A small motor stands upright in our toy car kit, shaft down, and needs a part to steady it and stop it from turning. Take the motor's axis as datum, on the car's midline.

The can is 20 mm across, with two flats 15 mm apart that face the car's sides. It comes in from above. Its lower end is already held 12.5 mm below your part.

Your part lies on two chassis rails, 2.5 mm thick, with inner faces 10.5 mm either side of the midline. Each rail has one upright tab, 7.5 mm long and 3.5 mm high, centred 23.2 mm ahead of the axis. The rails' tops are flat to 61 mm ahead. The body's flanks stand 20 mm either side, and an upright tail board 22.7 mm behind.

The motor's torque is at most 2 N mm. A child fits everything by hand, without glue. Yearly need: 30,000.

The torque is tiny, so what matters is a close hole. Laser-cut plywood of 2.5 mm gives one without tooling, and the rails' 3.5 mm tabs come through it by 1 mm.

The hole copies the can, flats included, 0.05 mm under size: 19.95 mm across and 14.95 mm over the flats. The flats stop the motor from turning, and the light squeeze steadies it 12.5 mm above its lower support.

Two slots at 11.75 mm from the midline take the rails' tabs. Ribs in their ends bite 0.15 mm, so the deck stays down and ties the rails together.

The deck is 39.4 mm wide, which leaves 0.3 mm to each flank, so the flanks can close without touching it. It ends 18 mm behind the axis, 4.7 mm short of the tail board, and leaves 8 mm of wood behind the hole. In front it runs to 41.5 mm, well past the tabs.

CAD program (build123d, mm):

```python
"""Motor deck. X points forward, and z = 0 is its underside; the motor's axis is at x = REAR_X, 37 mm behind the origin."""

from build123d import *

PLY = 2.5
GRIP = 0.05  # a slot is this much smaller than its tab; PLY and the kerf are set from a test joint for each batch of sheets
CRUSH_R, CRUSH = 0.8, 0.15  # two ribs in a slot each bite this deep, so that it grips through the scatter of cut and sheet
SLOT = PLY - GRIP
TAB = 7.5
REAR_X = -37.0
INNER_Y = 20.0
RAIL_Y = 10.5  # inner face
DECK_REAR, DECK_FRONT, DECK_TAB_X = -55.0, 4.5, -13.8
DECK_Y = INNER_Y - 0.3
MOTOR_D = 20.0
MOTOR_FLATS = 15.0


def motor_outline(tight=0.0):
    with BuildSketch(mode=Mode.PRIVATE) as outline:
        Circle((MOTOR_D - tight) / 2)
        Rectangle(2 * MOTOR_D, MOTOR_FLATS - tight, mode=Mode.INTERSECT)
    return outline.sketch


def crush_ribs(across):
    with BuildSketch(mode=Mode.PRIVATE) as ribs:
        with GridLocations(across + 2 * (CRUSH_R - CRUSH), 0, 2, 1):
            Circle(CRUSH_R)
    return ribs.sketch


def slot():
    """Takes a tab whose width lies along x."""
    with BuildSketch(mode=Mode.PRIVATE) as outline:
        Rectangle(TAB - GRIP, SLOT)
        add(crush_ribs(TAB), mode=Mode.SUBTRACT)
    return outline.sketch


with BuildPart() as deck:
    with BuildSketch():
        with Locations(((DECK_REAR + DECK_FRONT) / 2, 0)):
            Rectangle(DECK_FRONT - DECK_REAR, 2 * DECK_Y)
        with Locations((REAR_X, 0)):
            add(motor_outline(GRIP), mode=Mode.SUBTRACT)
        with Locations((DECK_TAB_X, 0)), GridLocations(0, 2 * RAIL_Y + PLY, 1, 2):
            add(slot(), mode=Mode.SUBTRACT)
    extrude(amount=PLY)

result = deck.part
```
